Please design the flap that shields the controls of a wall-panel instrument. It folds down by at least 80° and must stay open by itself.

Measure from the hinge axis, with the flap shut. The frame offers a blind 4.6 mm hole at each end; its end faces are at ±76.6 from the middle and the holes' bottoms at ±74.0. The frame's underside lies 4.4 below the axis and runs back 10 behind it. Its front at the hinge stands 3.5 in front of the axis, with the lower edge rounded by 3.2. A brow 27.6 above the axis limits the flap's top. End rebates reach 6 behind the axis and are open outward; the frame is 160 wide. The tallest control stands 4.5 in front of the axis. Dimples of 1.7 radius wait in the end faces, 22 above and 3.8 behind the axis.

When open, a hand may lean on the outer edge with 30 N. One finger should open it with 3 to 10 N. Indoor air, -10 to 50 °C. Yearly need: 20,000.

The 30 N hand settles the hinge. A 3 mm stop reaches 8 behind the axis and bears under the frame when the flap is open at 90°. With the edge 27.3 out, the stop takes 102 N and the pins 132 N. On a single 4.4 pin that gives 132 × 1.33 / 8.36 = 21 MPa, against about 40 at yield for ABS V0.

The pins are loose, since moulded ones couldn't be snapped in. With one pin in its hole, the 3 mm cheeks would have to spread 2.2 mm to let the other in. They stand only 4.4 from stop to pin, so even 1.1 mm each would strain them by 1.5 × 3 × 1.1 / 4.4² = 26%, against about 2% for ABS. Nor could the whole flap bow enough, since the frame lies within 1 mm of the stop. So the cheeks have 4.5 bores. ABS pins, 4.4 × 5.7 with a 0.5 chamfer at the tip, go in from outside through the open rebates. When only their last 3 mm still stand out, these are coated with thick ABS cement and pushed in flush. So no cement reaches the frame, and the tips clear the holes' bottoms by 0.2. The cemented joints are to be tested with the 30 N at one end of the flap. That still saves a hinge rod.

The 2 mm floor clears the tallest control by 0.9. A lip stiffens the free edge, and a gusset runs along each cheek.

Bumps 0.6 high overlap the end faces by about 0.3; the opening force is to be tested. Shallow grips on the ends take a fingernail. Slides in the mould form bumps, grips and bores.

The part in OpenSCAD (millimetres):

```openscad
// Cover, drawn open, with the hinge axis along x: y runs rearward and z up.
// When it is shut, its free edge (-y) points up and +z points rearward.

$fn = 96;

EPS = 0.01;
WALL = 2;
LEAST_DRAFT = 0.5;
PLAY = 0.2;
SIDES = [-1, 1];
FRONT_W = 160;
FRONT_H = 80;
FLANGE_Y = 10;
PIVOT_Y = 4;
PIVOT_Z = -35.6;
PIN_BORE_D = 4.5;  // for loose pins, 4.4 x 5.7
GUSSET_W = 3;
COVER_TIP = -27.3;
COVER_HEEL = 4;
COVER_FACE = -7.4;
COVER_T = 2;
COVER_LIP = 4.5;
COVER_RIM = FLANGE_Y - PIVOT_Y;
COVER_TIP_R = 4.5;
COVER_FACE_R = 0.8;
LIP_T = 3;
CHEEK_T = 3;
COVER_STOP = -FRONT_H / 2 - PIVOT_Z;
STOP_REACH = 8;
STOP_L = 13;
STOP_R = 1.5;
CATCH_OUT = 22;
CATCH_UP = 3.8;
CATCH_R = 1.7;
CATCH_H = 0.6;
GRIP_AT = [-15.5, -4.7];
GRIP_L = 18;
GRIP_H = 4.5;
GRIP_DEPTH = 0.8;

inside = FRONT_W / 2 - CHEEK_T;

// How far the draft brings a wall in at height z.
function inset(z) = (COVER_RIM - z) * tan(LEAST_DRAFT);

// A section between two drafted walls, u0 and u1 apart at the rim.
module drafted(u0, u1, z0, z1) {
    polygon([
        [u0 + inset(z0), z0], [u1 - inset(z0), z0],
        [u1 - inset(z1), z1], [u0 + inset(z1), z1]
    ]);
}

// Crosses a front section (x, z) with a side section (y, z).
module crossed() {
    intersection() {
        rotate([90, 0, 0]) linear_extrude(FRONT_W, center = true) children(0);
        rotate([90, 0, 90]) linear_extrude(2 * FRONT_W, center = true) children(1);
    }
}

// The cover's side section, with its tip, heel and face edges rounded.
module side_section() {
    hull()
        for (c = [
            // wall, way in, radius, height of centre
            [COVER_TIP, 1, COVER_TIP_R, COVER_RIM - COVER_TIP_R],
            [COVER_HEEL, -1, COVER_HEEL, COVER_RIM - COVER_HEEL],
            [COVER_TIP, 1, COVER_FACE_R, COVER_FACE + COVER_FACE_R],
            [COVER_HEEL, -1, COVER_FACE_R, COVER_FACE + COVER_FACE_R]
        ])
            translate([c[0] + c[1] * (inset(c[3]) + c[2] / cos(LEAST_DRAFT)), c[3]])
                circle(c[2]);
}

module outside() {
    crossed() {
        // the side section ends this one at the rim
        offset(r = COVER_FACE_R) offset(delta = -COVER_FACE_R)
            drafted(-FRONT_W / 2, FRONT_W / 2, COVER_FACE, COVER_RIM + 2 * COVER_FACE_R);
        side_section();
    }
}

// The cover's hollow, by its wall thicknesses and the height of its floor.
module hollow(cheek, floor_z, end) {
    crossed() {
        drafted(cheek - FRONT_W / 2, FRONT_W / 2 - cheek, floor_z, COVER_RIM + EPS);
        drafted(COVER_TIP + end, COVER_HEEL - end, floor_z, COVER_RIM + EPS);
    }
}

module stop() {
    translate([0, STOP_REACH - STOP_L / 2, COVER_FACE])
        linear_extrude(COVER_STOP - COVER_FACE)
            offset(r = STOP_R) offset(delta = -STOP_R)
                square([FRONT_W - 2 * (WALL + PLAY), STOP_L], center = true);
}

module grip() {
    grip_r = (pow(GRIP_L / 2, 2) + pow(GRIP_H, 2)) / (2 * GRIP_H);
    rotate([90, 0, 90])
        linear_extrude(2 * GRIP_DEPTH, center = true)
            translate(GRIP_AT)
                intersection() {
                    translate([0, GRIP_H - grip_r]) circle(grip_r, $fn = 192);
                    translate([-GRIP_L, 0]) square([2 * GRIP_L, 2 * GRIP_H]);
                }
}

module cover() {
    difference() {
        union() {
            difference() {
                outside();
                hollow(CHEEK_T + GUSSET_W, COVER_FACE + COVER_T, LIP_T);  // leaves a gusset along each cheek
                difference() {  // leaves lip, heel and cheeks; these have no step inside
                    hollow(CHEEK_T, COVER_STOP, -1);
                    translate([-FRONT_W, COVER_TIP - 2, COVER_FACE])
                        cube([2 * FRONT_W, 2 - COVER_TIP / 2, COVER_LIP]);
                }
            }
            stop();  // stop that bears under the frame
            for (side = SIDES)  // catch bump
                translate([side * (inside + CATCH_R - CATCH_H), -CATCH_OUT, CATCH_UP])
                    sphere(CATCH_R);
        }
        for (side = SIDES)  // nail grip
            translate([side * FRONT_W / 2, 0, 0]) grip();
        // bores through both cheeks; the pins are cemented in from outside
        rotate([0, 90, 0]) cylinder(h = 2 * FRONT_W, d = PIN_BORE_D, center = true);
    }
}

cover();
```
